Behind each front corner of the tractor's body is a service opening that needs a cover against splashing water.

The corner plate is flat there, 5 mm thick and 198 wide. Coordinates run across and up from its lower inner corner. The opening has its corners at (46, 156), (152, 156), (152, 488) and (46, 458). A scanner's slots lie below it and a camera's foot above, so stay between heights 60 and 560. Behind the opening the power bay's floor, 15 mm thick, crosses at heights from 235 to 257 and ends at the plate's inner face. The front wheel's spray comes up beneath it and must not reach the bay. A 2 mm rubber sheet of the cover's own outline goes between cover and plate, and will be squeezed to 1.7.

The plate can be tapped M5. Left and right corners mirror each other, and I'd like one part number for both. Total need: 600 a year.

A flat part without any bend or countersink can be turned over, and so it fits both corners. That settles the form: one laser-cut piece of 2 mm DC01, powder coated.

The outline follows the opening with its slanted top, from (20, 127) to (178, 522), and laps it by at least 20 mm for the rubber. Corners are rounded to 16 mm.

Eight M5 screws sit in 5.5 mm holes: four near the corners, at (35, 143), (163, 143), (163, 503) and (35, 467), and four along the long sides, at (35, 270), (35, 370), (163, 270) and (163, 385). Their centres lie 11 mm outside the opening's sides, so the threads have full metal in the plate, and each hole's centre keeps about 15 mm to the cover's edge.

The corner screws alone are too few for the seal. Solid rubber takes about 0.45 MPa to go from 2 mm to 1.7, which is 12 N on each millimetre of a 26 mm lap. On the long sides they stand 324 and 360 mm apart, and a 2 mm cover bows between them and leaves the rubber unpressed, so splashes can creep in. With the four added screws no gap there is over 127 mm. The lower two stand at 270, where their tips clear the bay's floor. The corner plate's designer is asked for M5 threads at the four added places, and the sheet's designer for soft closed-cell EPDM foam rubber with all eight holes.

Such foam takes about 0.02 MPa to go to 1.7, which is 0.5 N on each millimetre of the lap. Even if only a band of the cover as wide as the lap bore it, 26 × 2 mm with 17.3 mm⁴, it would bow by 0.5 × 127⁴ / (185 × 210000 × 17.3) = 0.19 mm, less than the squeeze of 0.3. Across the top the screws stand 133 mm apart, and the slot leaves only such a band there, free to tilt at its ends. The full push would bow it by 5 × 0.5 × 133⁴ / (384 × 210000 × 17.3) = 0.56 mm, but the foam pushes less as it opens, by 1.67 N on each millimetre of length for each millimetre of bow. So the band comes to rest at 0.56 / (1 + 1.67 × 133⁴ / (π⁴ × 210000 × 17.3)) = 0.23 mm, and the lap stays pressed there too. Nothing hard stops the screws, so each is turned three eighths of a turn after the sheet touches the plate, which is 0.3 mm at a pitch of 0.8, and thread lock holds it there.

A slot of 100 × 15 runs parallel to the slanted top. The rubber sheet behind is whole there, so no water gets through.

A flat cover and sheet alone leave another way open, behind the cover. Between the sheet and the edge of the power bay's floor is a gap of 5 to 6 mm, as wide as the opening's 106, and the wheel's spray can rise through it into the bay. So the sheet's designer is also asked for a strip of the same foam rubber, 108 wide, 40 high and 8 thick, glued across the sheet's back with its middle at height 246. The cover presses it 2 to 3 mm together against the floor's edge, which it laps by 9 mm above and below. It is glued on for the left or the right corner, so cover and sheet keep one part number each.

The strip pushes back with about 0.04 MPa on 106 × 15 mm, or 64 N, close below the screws at 270. That bows the cover by some 0.07 mm more, 0.26 in all, and the lap stays pressed.

The model, in CadQuery:

```python
"""Corner cover."""

import cadquery as cq

COVER, COVER_T = [(20, 127), (178, 127), (178, 522), (20, 478)], 2
COVER_HOLES, COVER_SLOT = [(35, 143), (163, 143), (163, 503), (35, 467), (35, 270), (35, 370), (163, 270), (163, 385)], (103, 467, 100, 15, 15.5)  # the last four holes keep the gasket pressed between the corners
COVER_R = 16
CLEAR = {3: 3.4, 4: 4.5, 5: 5.5, 6: 6.6, 8: 9, 10: 11, 12: 13.5, 14: 15.5, 16: 17.5}

x, y, length, width, angle = COVER_SLOT

cover = (
    cq.Workplane("XY")
    .polyline(COVER)
    .close()
    .extrude(COVER_T)
    .edges("|Z")
    .fillet(COVER_R)
    .pushPoints([(x, y)])
    .slot2D(length, width, angle)
    .cutThruAll()
    .pushPoints(COVER_HOLES)
    .circle(CLEAR[5] / 2)
    .cutThruAll()
)

result = cover
```
